The middle of a robot's thigh has to join two pairs of side plates, each 2 mm thick and 16 mm high. All lengths are from the hip's lift axis.

- Hip pair: the plates end at 65.5 mm, with inner faces 35 mm apart. Each has two 3.4 mm holes at 61 mm, 4 mm above and below the centre line.
- Knee pair: the plates start at 104.5 mm, with inner faces 47.2 mm apart. Their holes are at 109 mm, again ±4 mm.

Screws are M3 × 6, put in from outside. The plates must be located lengthwise without relying on screw clearance. Between the plates, moving parts sweep 24 mm round the lift axis and 35 mm round the knee axis, which is at 148 mm. On the middle line a tube fitting, 8 mm wide, reaches farther: 40 mm from the knee axis.

The worst bending is 3.2 N m in the vertical plane, when a servo stalls. A servo's horn is screwed to one plate of its pair, on the same side at both joints; the other plate turns freely on a bearing. Every gram is carried up a wall. We build 12 a year.

The two plate pairs differ in width, so the beam is a small frame with a different head at each end. It is milled from 6061 plate; a bent part would not give square shoulders and tapped bosses in one piece.

Each head is a 2 mm cross web that reaches over the ends of its plates as a shoulder, 39 mm wide at the hip and 51.2 mm at the knee. The plates butt on it, and that sets the thigh's length. Bosses 8 × 4.5 mm inside the plates take the M3 threads; a 6 mm screw has 4 mm in them.

Between the heads run two rails, 2 mm thick and 14 mm high, 21 mm over both. Each has two 9 mm holes. The one on the horns' side takes nearly the whole moment. At a hole it still has 48 mm³ of section modulus, so 3.2 N m gives 67 MPa. The knee head is stressed more: between rail and boss its web takes the moment as a twist, and 3.2 N m on the horns' side gives 190 MPa of shear in a section of 2 × 14 mm. 6061-T6 yields at about 160 MPa in shear, so the web as drawn does not hold. BEAM_WEB must be 2.5 mm, which gives 124 MPa. The web grows toward the window, so the shoulders stay where they are, and the two heads gain about 1.6 g. Inner corners are 2.8 mm in radius, to suit an end mill, but for the four where a boss meets its shoulder. Those are sharp, so that the plates seat, and are milled from the side, from where the screw holes are drilled.

CAD program (FreeCAD, mm):

```python
"""Thigh beam. Two rails between two cross heads. Each head has a tapped boss at each end, and a shoulder for the plate."""

import FreeCAD as App
import Part
from FreeCAD import Vector

PLATE = 2
M3 = 3
HORN_TOP = 16.6
BEARING_FLANGE = 0.8
PIN_SHOULDER = 0.6
IDLER_GAP = PIN_SHOULDER + BEARING_FLANGE
CAGE_BACK = 29.2
FORK = HORN_TOP + CAGE_BACK + IDLER_GAP  # between the knee plates
LADDER = 35  # between the hip plates
BEAM_FROM, BEAM_TO = 65.5, 104.5  # shoulders that the plates' ends butt on
BEAM_W, BEAM_H, BEAM_RAIL, BEAM_WEB = 21, 14, 2, 2
BEAM_BOSS, BEAM_BOSS_W, BEAM_CORNER = 8, 4.5, 2.8
BEAM_SCREW_IN, BEAM_SCREW_Z = 4.5, 4  # from the shoulder; above and below the middle
BEAM_HOLES, BEAM_HOLE_D = (78.5, 91.5), 9
BEAM_HEADS = [(BEAM_FROM, -1, LADDER), (BEAM_TO, 1, FORK)]  # shoulder, the way the bosses point, width between the plates
BEAM_WINDOW = (BEAM_TO - BEAM_FROM - 2 * BEAM_WEB, BEAM_W - 2 * BEAM_RAIL)
BEAM_MID = (BEAM_FROM + BEAM_TO) / 2


def block(x, y, length, width):
    """A box of the beam's height, centred on (x, y, 0)."""
    return Part.makeBox(length, width, BEAM_H, Vector(x - length / 2, y - width / 2, -BEAM_H / 2))


def cross_hole(x, z, diameter):
    """A cylinder along y, through the whole beam."""
    length = FORK + 4 * PLATE
    return Part.makeCylinder(diameter / 2, length, Vector(x, -length / 2, z), Vector(0, 1, 0))


blocks = []
for x, way, width in BEAM_HEADS:
    blocks.append(block(x - way * BEAM_WEB / 2, 0, BEAM_WEB, width + 2 * PLATE))
    for side in (-1, 1):
        blocks.append(block(x + way * BEAM_BOSS / 2, side * (width - BEAM_BOSS_W) / 2, BEAM_BOSS, BEAM_BOSS_W))
beam = block(BEAM_MID, 0, BEAM_TO - BEAM_FROM, BEAM_W).multiFuse(blocks).removeSplitter()

roots = [(x - way * BEAM_WEB, side * BEAM_W / 2) for x, way, _ in BEAM_HEADS for side in (-1, 1)]
roots += [(x, side * (width / 2 - BEAM_BOSS_W)) for x, _, width in BEAM_HEADS for side in (-1, 1)]
root_edges = [e for e in beam.Edges if any(e.CenterOfMass.distanceToPoint(Vector(x, y, 0)) < 0.01 for x, y in roots)]
beam = beam.makeFillet(BEAM_CORNER, root_edges)

window = block(BEAM_MID, 0, *BEAM_WINDOW)
window = window.makeFillet(BEAM_CORNER, [e for e in window.Edges if e.BoundBox.ZLength > BEAM_H / 2])

holes = [cross_hole(x + way * BEAM_SCREW_IN, z, M3) for x, way, _ in BEAM_HEADS for z in (-BEAM_SCREW_Z, BEAM_SCREW_Z)]
holes += [cross_hole(x, 0, BEAM_HOLE_D) for x in BEAM_HOLES]

beam = beam.cut(window)
for hole in holes:
    beam = beam.cut(hole)

result = beam
Part.show(result)
```
